This half of the housing of a switch's spring mechanism carries a crank that seldom turns; z counts from the seam, on the rotor axis, x and y from the main shaft, and the poles begin at x = 21.5. Inside are steel frame plates at x = ±17.2 to ±19.2, 87.2 long and up to z = 26, a slide up to z = 21.9 and the crank, which sweeps a radius of 17 up to z = 28.4 and has a hub of 14 above; an output hub of 26 leaves toward the poles, M4 tie rods pass at y = ±38.5, z = 30.1, and a cover, which is a cap or a floor, grips both ends with legs 4.5 wide at x = ±11, catching at z = 20. The cap also has two eyes of 8.3 round the rod at y = -38.5; they lie at x = ±19.6 to ±21.4 and reach down to z = 25.95. The crank pin takes 12 N m / 12.5 mm = 960 N, about 820 N of it on this bearing, live parts need a 15 mm path to the unearthed mechanism, and 20,000 are made a year.

The mechanism has no earth, so its housing must insulate, and it is injection moulded in PA6-GF30 V0. On the poles' side the seam has a rebate 8.1 deep for a high lip on the other half, which lengthens the path from the first pole.

The crank's hub runs greased in a hole of 14.2 in the 2 mm roof. The hub fills 1.9 of it, so the pressure is 820 / (14 x 1.9) = 31 MPa. That is high for a plastic bearing, but the crank seldom turns. Its wear is still to be tested.

The inside corners along the sides stay sharp, because the frame plates sit in them. Two ribs at y = ±20 keep the plates apart. They pass the crank by 2.4 and end 1.1 above the slide.

The ends step down to z = 28 under the tie rods, whose lower side is at 28.1. Four recesses in the end walls take the cover's legs. An arched opening lets the output hub through.

CAD program (build123d, mm):

```python
"""Outer mechanism shell."""

from math import radians, tan
from build123d import *

DRAFT = 0.5
SLOPE = tan(radians(DRAFT))
WALL, RIB = 2, 1.2
CORNER_R = 0.8
ROOT_R = 0.5
LEAD_IN = 0.5
PLAY = 0.1
SNUG = 0.05
PLUG_PLAY = 0.3
HALF_D = 46
SHELL_H = 30.5
STEP_H, STEP_Y = 28, 36  # where the outer shells step down under the tie rods
LIP_T, LIP_H, MECH_LIP_FROM = 1, 1.5, 16.5
SHIELD_H, SHIELD_FROM = 8, 8  # the mechanism's lip stands so high on the side of the poles
ROD_Y = 38.5
MECH_W = 43
LEG_X, LEG_W, LEG_END = 11, 4.5, 18  # snap legs of cap and floor
LEG_T = 1.05
LEG_CATCH = 20
SPREADER_Y = 20
CAP_EYE, CAP_EYE_ROOM = 8.3, 3
HUB_D = 14
FRAME_X = 17.2
SLIDE_Z = 19
SLIDE_GROUND = 2.9
OUTPUT_D = 26
STRIKER_R = 21.5
STRIKER_D = 8
OUTPUT_OPENING, OUTPUT_OPENING_R = 31, 10
CUT = Mode.SUBTRACT


def both(half):
    return (-half, half)


def about(middle, size):
    return (middle - size / 2, middle + size / 2)


def wider(span, margin):
    return (min(span) - margin, max(span) + margin)


def square_to(axis, at=0):
    """The sketch plane across an axis; its coordinates are (y, z), (x, z) or (x, y)."""
    return {"x": Plane.YZ.offset(at), "y": Plane.XZ.offset(-at), "z": Plane.XY.offset(at)}[axis]


def patch(u, v, mode=Mode.ADD):
    """Draws a rectangle over two spans."""
    with Locations((sum(u) / 2, sum(v) / 2)):
        Rectangle(abs(u[1] - u[0]), abs(v[1] - v[0]), mode=mode)


def pad(sketch, axis, span, mode=Mode.ADD, taper=0, radius=0):
    """An extruded sketch."""
    length, solids = span[1] - span[0], []
    for face in sketch.faces():
        with BuildPart(mode=Mode.PRIVATE) as feature:
            extrude(face, abs(length), dir=(0, 0, 1))
            if taper:
                draft(feature.faces().filter_by(Plane.XY, reverse=True), Plane.XY, taper)
            if radius:
                fillet(feature.edges().group_by(Axis.Z)[-1], radius)
            if (length < 0) != (axis == "y"):
                mirror(about=Plane.XY, mode=Mode.REPLACE)
        solids.append(square_to(axis, span[0]) * feature.part)
    add(solids, mode=mode)


def block(x, y, z, mode=Mode.ADD, pull=None, taper=DRAFT):
    """An extruded rectangle over three spans; it is drafted if a pull is named, and a negative taper widens it."""
    spans = {"x": x, "y": y, "z": z}
    span = spans.pop(pull or "z")
    flare = abs(span[1] - span[0]) * tan(radians(max(-taper, 0)))
    with BuildSketch(mode=Mode.PRIVATE) as section:
        patch(*[wider(side, flare) for side in spans.values()])
    pad(section.sketch, pull or "z", span[::-1] if flare else span, mode, abs(taper) if pull else 0)


def hollow(x, y, z, pull, radius=CORNER_R, taper=DRAFT):
    """A rectangular pocket with all its inside corners rounded."""
    with BuildPart(mode=Mode.PRIVATE) as core:
        block(x, y, z, pull=pull, taper=taper)
        mouth = square_to(pull, {"x": x, "y": y, "z": z}[pull][0])
        fillet([edge for edge in core.edges() if not mouth.contains(edge.center())], radius)
    add(core.part, mode=CUT)


CRANK_Z = (SLIDE_Z + SLIDE_GROUND + PLAY, SHELL_H - WALL - PLAY)


def shell_body(width, stepped):
    """Half a housing, parted on z = 0. The outer halves step down at their ends, under the caps and tie rods."""
    block(both(width / 2), both(HALF_D), (0, SHELL_H), pull="z")
    if stepped:
        with PolarLocations(0, 2):
            hollow(both(width), (STEP_Y - SHELL_H * SLOPE, HALF_D + WALL), (SHELL_H, STEP_H), "z", ROOT_R)


def mechanism_shell(stepped):
    """The inside corners along its sides stay sharp: the frame plates sit in them."""
    with BuildPart(mode=Mode.PRIVATE) as room:
        for reach, top in [(HALF_D, STEP_H), (STEP_Y, SHELL_H)] if stepped else [(HALF_D, SHELL_H)]:
            block(both(MECH_W / 2 - WALL), both(reach - WALL), (0, top - WALL), pull="z")
        fillet(room.edges().filter_by(Axis.X).filter_by_position(Axis.Z, WALL, SHELL_H), CORNER_R)
    with BuildSketch(mode=Mode.PRIVATE) as opening:
        Trapezoid(OUTPUT_OPENING, (OUTPUT_D if stepped else 2 * STRIKER_R + STRIKER_D) / 2 + 2 * LEAD_IN, 90 - DRAFT, align=(Align.CENTER, Align.MIN))
        fillet(opening.vertices().group_by(Axis.Y)[-1], OUTPUT_OPENING_R)
    shell_body(MECH_W, stepped)
    add(room.part, mode=CUT)
    pad(opening.sketch, "x", (FRAME_X, MECH_W / 2), CUT)


def mechanism_lips(play=0, start=-MECH_W):
    """They run round both ends of the seam. The mechanism has reinforced insulation in place of an earth: their high part lengthens the path from the first pole's contacts to 15 mm."""
    inside = (MECH_W - 2 * WALL, 2 * (HALF_D - WALL))
    with BuildSketch(mode=Mode.PRIVATE) as lips:
        RectangleRounded(*[size + 2 * (LIP_T + play) for size in inside], LIP_T)
        Rectangle(*[size - 4 * play for size in inside], mode=CUT)
        patch((-MECH_W, 0 if play else MECH_W), both(MECH_LIP_FROM - play), CUT)  # the rebate runs on into the hub's opening
        patch((start - play, MECH_W), both(HALF_D), Mode.INTERSECT)
    return lips.sketch


seat = both(LEG_W / 2 + PLAY)
with BuildPart() as shell:
    mechanism_shell(True)
    pad(mechanism_lips(PLAY), "z", (0, LIP_H + PLAY), CUT)
    pad(mechanism_lips(PLAY, SHIELD_FROM), "z", (0, SHIELD_H + PLAY), CUT, DRAFT)
    Hole(HUB_D / 2 + PLAY)  # bearing of the crank
    with GridLocations(MECH_W, 0, 2, 1):  # room for the cap's eyes
        block(both(CAP_EYE_ROOM), about(-ROD_Y, CAP_EYE + 2 * PLUG_PLAY), (STEP_H - CAP_EYE_ROOM, SHELL_H), CUT, "z", -DRAFT)
    with PolarLocations(0, 2):
        block(both(FRAME_X - 2 * PLAY), about(SPREADER_Y, RIB), (SHELL_H - WALL, CRANK_Z[0] + WALL / 2), pull="z")  # spreads the frame plates
        with GridLocations(2 * LEG_X, 0, 2, 1):
            block(seat, (HALF_D - LEG_T - SNUG, HALF_D), (LEG_END - 2 * PLAY, STEP_H), CUT)
            block(seat, (HALF_D - 2 * WALL, HALF_D), (LEG_END - 2 * PLAY, LEG_CATCH + SNUG), CUT)

result = shell.part
```
